This pin carries an intermediate gear under the deck of a robot's turntable. It can be held from above only.

- The gear's bearing has an inner ring 17 mm in bore, about 24 mm across its face and 17.5 mm wide. The ring's upper face rests on an iron boss.
- The boss has a blind hole, 16.97 mm in diameter and 26 mm deep.
- The pin must also keep the ring up against the boss.
- Below the ring there are 4.5 mm to a reducer, which is fitted later.
- The middle of the gear's teeth lies 10 mm below the boss. Both meshes push the same way, with 4.5 kN together at peak. There is no axial force.
- It runs in oil. 400 are needed a year.

As a cantilever the pin sees 4.5 kN x 10 mm = 45 N m at the boss. On a 17 mm shank that is about 93 MPa, reversing with the drive, so I take 42CrMo4 and need no larger bearing.

One ground diameter of 17.01 mm serves both fits. It is 0.01 mm tight in the bearing and 0.04 mm tight in the iron, so the pin is pressed in from below and needs no screw. The shank is 42 mm long: 17.5 mm in the ring and 24.5 mm in the hole, which leaves 1.5 mm at the bottom so that the head always seats first.

The head is 22 mm across and 3 mm thick. It bears on the inner ring alone and clears the reducer by 1.5 mm. Once the reducer is in place, the pin could not drop out even if the press fit let go. It is turned from bar, and only the shank is ground.

The model, in CadQuery:

```python
"""Idler pin."""

import cadquery as cq

LEAD_IN = 0.5  # chamfer on seats and shaft ends

# Steps (diameter, length) from z = 0 up
IDLER_PIN = ((22, 3), (17.01, 42))

(head_d, head_length), (shank_d, shank_length) = IDLER_PIN

pin = (
    cq.Workplane("XY")
    .circle(head_d / 2)
    .extrude(head_length)
    .edges("%CIRCLE")
    .chamfer(LEAD_IN)
    .faces(">Z")
    .workplane()
    .circle(shank_d / 2)
    .extrude(shank_length)
    .faces(">Z")
    .edges()
    .chamfer(LEAD_IN)
)

result = pin
```
